This block carries the mower's charging contacts and lamp in a notch of the bumper, 98.6 mm wide at its bottom. Docking can push its front with 86 N.

Origin: centreline, on the line of the bumper's two screw bosses; y is toward the tail, z = 0 at their faces.
- Bosses: x = ±54.5, for 3.5 mm screws from below.
- Contacts: 14 mm wide L strips, screwed up at (±35, -15, -27); their upright legs lie against a face at y = -30.
- Lens: 40 × 28.4 mm, front at y = -30.5, with 44.8 mm wide ears from -27.2 to -25.4.
- Lamp board: 36 × 26 × 1.6 mm, upright, front at y = -19.6. Its lead's plug needs an 8 mm hole at (10, 2).
- Cover below at z = -33, screws at (0, 10.5) and (±22, -10).
- Cable clamp: seats at (±8.2, 29, -24), for three 2.2 mm leads.
- Caster wheels sweep 57 mm round (±103, 65), below z = -15; the block shifts 5 mm toward them.

All small screws are 2.9 mm. Outdoors. 20,000 a year.

Everything is fitted from below, so the block is a box with a 2.4 mm roof, open underneath. Bosses, grooves and window all run in that direction, and a two-part mould makes it without slides. ASA stands the sun.

The front part is 98 mm wide at the roof and leaves at least 0.8 mm to the notch each side. Behind y = 21 its body narrows to 58 mm, under two ledges at the roof that lie above the casters. At full width its rear corners would come within about 3.5 mm of the casters' sweep, less than the 5 mm shift. The rear shoulders are hollowed from above, so their floors close them below. Without a drain each could hold about 11 ml of water, which may freeze, so each floor has a 6 mm hole at (±38, 8), clear of the cover. Over a 2.5 mm hole surface tension could still hold up to 9 mm of water; over 6 mm it holds less than 3 mm, which has room to freeze upward.

Two ears take the mounting screws, 43 N each in docking. Slots under the front wall let the contact strips pass, so their legs lie flat on the face and the dock's push goes into the wall.

Lens and lamp board slide up into grooves, and the cover then holds them without screws. At the rear, a bar 4.8 mm above the clamp's seats backs the leads.

CAD program (FreeCAD, mm):

```python
"""Nose block, drawn in the mower's coordinates: the brief's origin lies at (0, -363, 95) here."""

import math
import FreeCAD as App
import Part
from FreeCAD import Vector

THIN = 2.4
DRAFT = 1.0
FINE = 0.6
THIN_COVE = THIN / 2
ROOT = 0.8
BOSS = 7.4
CLEAR = 3.9
SMALL_BOSS = 6.0
SMALL_PILOT = 2.3
BOARD = 1.6
CLAMP_PITCH = 16.4
CLAMP_GAP = 4.8
NOSE_CLAMP = (-334.0, 71.0)
LAMP_SIZE, LAMP_BOARD_Y = (36, 26), -381.0
SEAM_Z = 95.0
NOSE_X, NOSE_Z, NOSE_FRONT, NOSE_SCREW, PORT_SCREWS = 49.0, 62.0, -393.0, (54.5, -363.0), [(0, -352.5), (22, -373), (-22, -373)]
CONTACT_X = 35.0
CONTACT_W = 14.0
CONTACT_Z = 68.0
CONTACT_SCREW_Y = -378.0
LENS_W, LAMP_LEAD_AT, LAMP_LEAD_HOLE = 40.0, (10.0, -361.0), 8.0  # the hole passes the lamp's plug
SHOULDER_DRAIN_AT, SHOULDER_DRAIN = (38.0, -355.0), 6.0  # in a smaller hole surface tension would hold the water


def both(points):
    """The points and their twins across the centreline."""
    return [(side * p[0], *p[1:]) for p in points for side in (1, -1)]


def whole(half):
    """A symmetric outline from its +x half."""
    return [*half, *((-p[0], *p[1:]) for p in reversed(half) if p[0])]


def oblong(width, length, radius=0.0, at=(0, 0)):
    return [(at[0] + i * width / 2, at[1] + j * length / 2, radius) for i, j in ((1, -1), (1, 1), (-1, 1), (-1, -1))]


def between(x0, x1, y0, y1, radius=0.0):
    return oblong(abs(x1 - x0), abs(y1 - y0), radius, ((x0 + x1) / 2, (y0 + y1) / 2))


def corners_of(corners):
    """Each corner with its radius, the ways to its neighbours, and +1 if it points outward."""
    points = [Vector(c[0], c[1], 0) for c in corners]
    area = sum(a.cross(b).z for a, b in zip(points, points[1:] + points[:1]))
    for k, point in enumerate(points):
        back = (points[k - 1] - point).normalize()
        on = (points[(k + 1) % len(points)] - point).normalize()
        yield point, (*corners[k], 0)[2], back, on, math.copysign(1, on.cross(back).z * area)


def grown(corners, by):
    """The outline moved outward."""
    moved = []
    for point, radius, back, on, outward in corners_of(corners):
        shifted = point - (back + on).normalize() * (outward * by / math.sin(back.getAngle(on) / 2))
        moved.append((shifted.x, shifted.y, radius and radius + outward * by))
    return moved


def outline(corners, z):
    """The wire of an outline with rounded corners."""
    bends = []
    for point, radius, back, on, _ in corners_of(corners):
        point = point + Vector(0, 0, z)
        half = back.getAngle(on) / 2
        reach = radius / math.tan(half)
        middle = point + (back + on).normalize() * (radius / math.sin(half) - radius)
        bends.append((point + back * reach, middle, point + on * reach))
    edges = []
    for (start, middle, end), following in zip(bends, bends[1:] + bends[:1]):
        if (end - start).Length > 1e-6:
            edges.append(Part.Arc(start, middle, end).toShape())
        if (following[0] - end).Length > 1e-6:
            edges.append(Part.LineSegment(end, following[0]).toShape())
    return Part.Wire(edges)


def prism(corners, start, end, draft=DRAFT, edge=0.0):
    """An extrusion that has the outline's size at start and narrows toward end, where its edge may be rounded."""
    base = outline(corners, start)
    if draft:
        inset = abs(end - start) * math.tan(math.radians(draft))
        solid = Part.makeLoft([base, outline(grown(corners, -inset), end)], True, True)
    else:
        solid = Part.Face(base).extrude(Vector(0, 0, end - start))
    if edge:
        solid = solid.makeFillet(edge, [e for e in solid.Edges if all(abs(v.Z - end) < 1e-4 for v in e.Vertexes)])
    return solid


def peg(at, diameter, start, end, draft=FINE):
    """A round extrusion that has its diameter at start and narrows toward end."""
    base, way, height = Vector(at[0], at[1], start), Vector(0, 0, end - start), abs(end - start)
    tip = diameter / 2 - height * math.tan(math.radians(draft))
    return Part.makeCone(diameter / 2, tip, height, base, way) if draft else Part.makeCylinder(diameter / 2, height, base, way)


def twins(*solids):
    """The solids and their mirror images across the centreline."""
    return [*solids, *(s.mirror(Vector(0, 0, 0), Vector(1, 0, 0)) for s in solids)]


def bosses(*rows, draft=FINE):
    """Bosses, a row (places, diameter at the tip, root, tip) for each kind; they widen toward the root."""
    return [peg(at, diameter, tip, root, -draft) for places, diameter, root, tip in rows for at in places]


def holes(*rows, draft=0.0):
    """Tools for holes, a row (places, diameter at the mouth, mouth, floor) for each kind."""
    return [peg(at, diameter, mouth, floor, draft) for places, diameter, mouth, floor in rows for at in places]


def cored(*rows):
    """Tools for deep holes, with draft."""
    return holes(*rows, draft=FINE)


def is_sharp(shape, edge, point):
    """Whether the faces beside an edge meet at an angle at this point."""
    normals = [f.normalAt(*f.Surface.parameter(point)) for f in shape.Faces if any(edge.isSame(e) for e in f.Edges)]
    return len(normals) == 2 and normals[0].cross(normals[1]).Length > 0.5


def coves(shape, radius, level, x0, x1, y0, y1):
    """Rounds the inside corners at this level whose middles lie within a rectangle."""
    chosen = []
    for edge in shape.Edges:
        middle = edge.valueAt((edge.FirstParameter + edge.LastParameter) / 2)
        if abs(middle.z - level) < 0.1 and x0 < middle.x < x1 and y0 < middle.y < y1 and is_sharp(shape, edge, middle):
            chosen.append(edge)
    return shape.makeFillet(radius, chosen)


def nose_plan():
    return whole([(NOSE_X, NOSE_FRONT, 3), (NOSE_X, -342, 2), (29, -342, 1), (29, -325, 3)])


def make_nose_block():
    roof, (clamp_y, clamp_z) = SEAM_Z - THIN, NOSE_CLAMP
    clamp_screws, contact_screws = both([(CLAMP_PITCH / 2, clamp_y)]), both([(CONTACT_X, CONTACT_SCREW_Y)])
    room = whole([(NOSE_X - THIN, NOSE_FRONT + THIN, 1.5), (NOSE_X - THIN, -368.4, 1.5), (29 - THIN, -368.4, 3), (29 - THIN, -325 - THIN, 1.5)])

    block = prism(nose_plan(), SEAM_Z, NOSE_Z, FINE)
    block = block.fuse(
        twins(
            prism([(45, -368), (NOSE_SCREW[0] + BOSS / 2, -368, 4), (NOSE_SCREW[0] + BOSS / 2, -358.5, 4), (45, -358.5)], roof, SEAM_Z, 0),
            prism(between(27, 41.5, -344, -325, 3), roof, SEAM_Z, 0),
        )
    ).removeSplitter()
    block = block.fuse(
        twins(prism([(41.5, -339.5), (41.5, -325, 3), (28, -325), (28, -327), (39.5, -327, 1), (39.5, -339.5)], roof, roof - 9))
    ).removeSplitter()
    block = coves(block, ROOT, roof, -40, 40, -343, -326)
    block = block.cut(prism(grown(room, 0.3), NOSE_Z, roof, FINE, edge=THIN_COVE))
    block = block.cut(twins(prism(between(29, NOSE_X - THIN, -366, -342 - THIN, 2), SEAM_Z, NOSE_Z + THIN, FINE, edge=THIN_COVE)))
    block = block.cut(prism(between(-5, 5, -330, -320), NOSE_Z, clamp_z + 6))
    block = block.fuse(
        bosses((clamp_screws, SMALL_BOSS, roof + 1, clamp_z), (PORT_SCREWS, SMALL_BOSS, roof + 1, NOSE_Z))
    ).removeSplitter()
    block = block.fuse(prism(oblong(12, 2.4, 0, (0, clamp_y)), roof + 1, clamp_z + CLAMP_GAP)).removeSplitter()
    block = coves(block, ROOT, roof, -26, 26, -381, -331)
    block = block.cut(cored((clamp_screws, SMALL_PILOT, clamp_z, roof), (PORT_SCREWS, SMALL_PILOT, NOSE_Z, roof - 7)))
    block = block.cut(holes((both([NOSE_SCREW]), CLEAR, roof, SEAM_Z), ([LAMP_LEAD_AT], LAMP_LEAD_HOLE, roof, SEAM_Z)))
    block = block.cut(holes((both([SHOULDER_DRAIN_AT]), SHOULDER_DRAIN, NOSE_Z, NOSE_Z + THIN)))  # the rear shoulders are open to the rain

    # Window, grooves and bosses for lens, lamp board and contacts
    block = block.cut(prism(between(-LENS_W / 2 - 0.2, LENS_W / 2 + 0.2, -400, NOSE_FRONT + 4), roof - 2, NOSE_Z, -FINE))
    block = block.fuse(
        twins(prism(between(LENS_W / 2 - 4, LENS_W / 2 + 2, NOSE_FRONT + 5.3, LAMP_BOARD_Y + 3), roof + 1, NOSE_Z + 4, 0.5))
    ).removeSplitter()
    block = block.cut(
        prism(
            between(-LAMP_SIZE[0] / 2 - 0.2, LAMP_SIZE[0] / 2 + 0.2, LAMP_BOARD_Y - BOARD - 0.1, LAMP_BOARD_Y + 0.1),
            NOSE_Z + LAMP_SIZE[1] + 0.3,
            NOSE_Z,
            -0.5,
        )
    )
    block = block.cut(twins(prism(oblong(CONTACT_W + 1, 9, 0, (CONTACT_X, NOSE_FRONT)), CONTACT_Z + CONTACT_BEND, NOSE_Z, -DRAFT)))
    block = block.fuse(bosses((contact_screws, SMALL_BOSS, roof + 1, CONTACT_Z))).removeSplitter()
    block = coves(block, ROOT, roof, -42, 42, -382, -374)
    return block.cut(cored((contact_screws, SMALL_PILOT, CONTACT_Z, roof - 1)))


CONTACT_BEND = 1.5

result = make_nose_block()
Part.show(result)
```
